A servo motor has an 18 mm round opening in its flat top, through which the brake is set at the factory and in service. We need the lid for it, 1,500 a year.

From the opening's centre, the housing has four M3 threads on a 20.5 mm square, 5 mm deep. M3 x 6 button screws, heads 5.7 across, go in there. An O-ring of 20 x 1 mm lies round the opening in a seat 22.2 across and 0.75 deep, and the lid must press it down until metal meets metal. The flat top reaches 15 mm to the front of the centre, 16.5 to the rear and 29 to each side.

The motor is washed down with water jets (IP65). The lid is in plain view and is painted with the housing.

This is a flat plate with four holes, so it is laser cut from sheet, tumbled and painted. 5052-H32 resists wash-down water and matches the aluminium below it.

It measures 30 mm across the motor and 27 along it. Lengthwise it stays 1.5 mm short of the flat's front edge, and each screw head still lies 0.4 mm inside the plate's edge. The corners have a 1 mm radius.

The plate is stock sheet of 2.28 mm. With an M3 x 6 screw this leaves 3.7 mm in the thread, within its 5 mm depth, so the screw does not bottom before the plate is tight. The underside is plain, because the seat is in the housing: the 1 mm ring stands 0.25 proud of it and is squeezed by a quarter.

The 3.4 mm holes begin 12.8 mm from the centre, outside the ring's seat at 11.1, so no screw needs a seal of its own.

The part in CadQuery (millimetres):

```python
"""Blanking plate."""

import cadquery as cq

M3_CLEAR = 3.4
PLATE_W = 30
PLATE_L = 27
PLATE_T = 2.28
PLATE_R = 1
PLATE_PITCH = 20.5

plate = (
    cq.Workplane("XY")
    .box(PLATE_W, PLATE_L, PLATE_T, centered=(True, True, False))
    .edges("|Z")
    .fillet(PLATE_R)
    .faces(">Z")
    .workplane(origin=(0, 0, PLATE_T))
    .rarray(PLATE_PITCH, PLATE_PITCH, 2, 2)
    .hole(M3_CLEAR)
)

result = plate
```
